- The back-of-the-hand half of a robot's forearm and hand; the palm half closes on it. 120 a year, used left and right.
- Datum: elbow axis (y), arm hanging, x toward the back of the hand.
- Elbow servo inside: from 11 above the axis to 40 below, 35.6 in x, 35.5 in y; M3 threads 4.5 deep on both y faces, at x = 13, 17 below the axis. Its 28 diameter discs reach y = ±23.5.
- Upper arm: fork plates start at y = ±23.5; its cheeks end 24 from the axis, and are 92 deep and 48 wide overall.
- Palm half: meets this one at x = −2; brings a 2.9 x 16 tapping screw at y = 0, 180 below the axis, head seat at x = −10.
- Fingertip: 218 below the axis.
- Drive: 2.5 N m peak, or 11 N at the fingertip. No payload.

A hollow hand with a tongue at the elbow and screw bosses inside would need a complicated mould. Printed PA12 makes it in one piece, with walls of 2 to 2.4 mm.

At the top a rounded tongue, 21 mm in radius and 45.4 mm wide across the axis, encloses the servo and runs 0.8 mm clear of each fork plate. Openings of 29.5 mm let the servo's discs through. The body starts 27 mm below the axis, 3 mm clear of the upper arm's cheeks. It is up to 90 mm deep, carries on the upper arm's line and tapers to the fingertip.

Two screws, one on each face, hold this half to the servo. Their heads sink into the tongue, so they pass the fork. With the palm half's two they share the drive's peak. All four sit 17 mm below the axis and 13 mm to either side of it, so a push at the fingertip turns the forearm about the point midway between them: 2,500 x (218 − 17) / 218 = 2,305 N mm, and 2,305 / (4 x 13) = 44 N each.

A dome of 32 mm radius shapes the back of the hand. Under it a 9 mm boss takes the palm screw with 8 mm of thread in a 2.3 mm pilot.

The part in CadQuery (millimetres):

```python
"""Forearm outer."""

from math import cos, hypot, pi, sin
import cadquery as cq

FOREARM = 218
CLEAR = {2.5: 2.9, 3: 3.4, 4: 4.5, 5: 5.5, 6: 6.6}
PILOT = 2.3  # for 2.9 tapping screws
SMALL_SERVO = (11, 40, 35.6, 35.5)
HORN_D = 28
SMALL_FACE_HOLES = [(-17, y) for y in (-13, 13)]
TONGUE_R, TONGUE_W, TONGUE_WALL, TONGUE_EDGE = 23, 45.4, 2, 2.5
FOREARM_ROWS = [(27, 39, -21.5, 21.5, 0, 4.5, 4.5), (32, 43.5, -22.5, 22.5, 0, 4.5, 4.5), (44, 45, -23, 23, 0, 4.5, 4.5), (100, 43, -21, 18, -1, 4.5, 4.5), (160, 40, -16, 16, 1, 4, 4), (186, 37, -12, 15, 2, 4, 4), (203, 28, -10, 15, 2, 3.5, 3.5), (214, 15, -7, 13, 2, 3, 3), (FOREARM, 4, -2, 7, 2, 2.5, 2.5)]
FOREARM_SPLIT, HAND, HAND_DOME_R, HAND_DOME_TOP, PALM_DISH_R, PALM_DISH_DEPTH = -2, 180, 32, 24, 90, 1.3


def even(rows, count):
    """Rows at even steps, on curves that pass through the given ones and never overshoot them."""
    steps = [hypot(b[0] - a[0], max(abs(v - u) for u, v in zip(a[1:4], b[1:4]))) for a, b in zip(rows, rows[1:])]
    rates = [[(v - u) / h for u, v in zip(a, b)] for a, b, h in zip(rows, rows[1:], steps)]
    slopes = [rates[0], *([2 * p * q / (p + q) if p * q > 0 else 0 for p, q in zip(a, b)] for a, b in zip(rates, rates[1:])), rates[-1]]
    out = []
    for i in range(count):
        s, k = i * sum(steps) / (count - 1), 0
        while k < len(steps) - 1 and s > steps[k]:
            s, k = s - steps[k], k + 1
        t, h = s / steps[k], steps[k]
        out.append([(1 + 2 * t) * (1 - t) ** 2 * a + t * (1 - t) ** 2 * h * p + t * t * (3 - 2 * t) * b + t * t * (t - 1) * h * q for a, b, p, q in zip(rows[k], rows[k + 1], slopes[k], slopes[k + 1])])
    return out


def oval(z, half, front, back, mid, full_front, full_back, count=32):
    """Points round a level section; a fullness of 2 is an ellipse, 5 nearly a rectangle."""
    points = []
    for k in range(count):
        c, s = cos(2 * pi * (k + 0.5) / count), sin(2 * pi * (k + 0.5) / count)
        full, depth = (full_back, back - mid) if s > 0 else (full_front, mid - front)
        r = (abs(c) ** full + abs(s) ** full) ** (-1 / full)
        points.append(cq.Vector(half * r * c, mid + depth * r * s, z))
    return points


def rings(section, rows, wall, count):
    """The sections of a skin, each point moved inward by wall along the skin's normal."""
    grid, out = [section(*row) for row in even(rows, count)], []
    for i, ring in enumerate(grid):
        below, above = grid[max(i - 1, 0)], grid[min(i + 1, count - 1)]
        points = [p - (ring[(k + 1) % len(ring)] - ring[k - 1]).cross(above[k] - below[k]).normalized() * wall for k, p in enumerate(ring)]
        level = sum(p.z for p in points) / len(points)
        out.append([cq.Vector(p.x, p.y, level) for p in points] if i in (0, count - 1) else points)
    return out


def skin(section, rows, wall=0.0, count=24):
    return cq.Solid.makeLoft([
        cq.Wire.assembleEdges([cq.Edge.makeSpline(ring, periodic=True, parameters=list(range(len(ring) + 1)))])
        for ring in rings(section, rows, wall, count)
    ])


def row_at(rows, z):
    fine = even(rows, 400)
    a, b = next((a, b) for a, b in zip(fine, fine[1:]) if a[0] <= z <= b[0])
    return [u + (v - u) * (z - a[0]) / (b[0] - a[0]) for u, v in zip(a, b)]


def slab(x, y, z):
    """A box between three pairs of coordinates."""
    return (
        cq.Workplane("XY")
        .box(abs(x[1] - x[0]), abs(y[1] - y[0]), abs(z[1] - z[0]), centered=False)
        .translate((min(x), min(y), min(z)))
    )


FOREARM_SCREW_SEAT = SMALL_SERVO[3] / 2 + 2.5
PALM_SCREW = (-10, 0, -HAND)


def forearm_body(wall):
    """The skin, the dome on the back of the hand and the tongue, all moved inward by wall."""
    hang, top = cq.Location(cq.Plane((0, 0, 0), (0, -1, 0), (0, 0, -1))), FOREARM_ROWS[0][0]

    rows = FOREARM_ROWS[:-1] if wall else FOREARM_ROWS
    body = cq.Workplane(obj=skin(oval, rows, wall * 1.2, 36).moved(hang))
    if wall:
        body = body.cut(slab((-50, 50), (-50, 50), (0, -top - wall)))

    dome = (
        cq.Workplane("XY")
        .sphere(HAND_DOME_R - wall)
        .rotate((0, 0, 0), (0, 1, 0), 90)
        .translate((HAND_DOME_TOP - HAND_DOME_R, 0, -HAND))
        .cut(slab((-60, 5), (-50, 50), (0, -300)))
    )

    r, drop = TONGUE_R - 2 - wall, top + 1 + 8 * wall
    tongue = (
        cq.Workplane("XZ")
        .moveTo(-r, -drop)
        .lineTo(r, -drop)
        .lineTo(r, 0)
        .threePointArc((0, r), (-r, 0))
        .close()
        .extrude(TONGUE_W / 2 - wall, both=True)
    )
    if not wall:
        tongue = tongue.edges("not (|Y or <Z)").fillet(TONGUE_EDGE)

    return body.union(dome).union(tongue)


def forearm_shell():
    """About the elbow, hanging down, with the back of the hand toward +x."""
    palm = -row_at(FOREARM_ROWS, HAND)[3]
    shell = forearm_body(0).cut(forearm_body(TONGUE_WALL))
    shell = shell.cut(
        cq.Workplane("XY").sphere(PALM_DISH_R).translate((palm - PALM_DISH_R + PALM_DISH_DEPTH, 0, -HAND))
    )

    seats = [(y, x) for x, y in SMALL_FACE_HOLES]
    for way in (-1, 1):
        face = cq.Workplane("XZ", origin=(0, way * SMALL_SERVO[3] / 2, 0)).pushPoints(seats)
        seat = cq.Workplane("XZ", origin=(0, way * FOREARM_SCREW_SEAT, 0)).pushPoints(seats)
        shell = (
            shell.union(face.circle(9 / 2).extrude(-way * 4))
            .cut(seat.circle(6.2 / 2).extrude(-way * (8 + SMALL_SERVO[3] / 2 - FOREARM_SCREW_SEAT)))
            .cut(face.circle(CLEAR[3] / 2).extrude(-way * 8))
        )

    shell = shell.cut(cq.Workplane("XZ").circle((HORN_D + 1.5) / 2).extrude(TONGUE_W, both=True))

    post = cq.Workplane("YZ", origin=(palm + 2, 0, -HAND)).circle(9 / 2).extrude(HAND_DOME_TOP - palm - 3.5)
    screw = cq.Workplane("YZ", origin=PALM_SCREW)
    return (
        shell.union(post)
        .cut(screw.circle(6 / 2).extrude(-10))
        .cut(screw.circle(CLEAR[3] / 2).extrude(FOREARM_SPLIT - PALM_SCREW[0]))
        .cut(screw.circle(PILOT / 2).extrude(22))
    )


result = forearm_shell().intersect(slab((FOREARM_SPLIT, 60), (-60, 60), (40, -FOREARM - 10)))
```
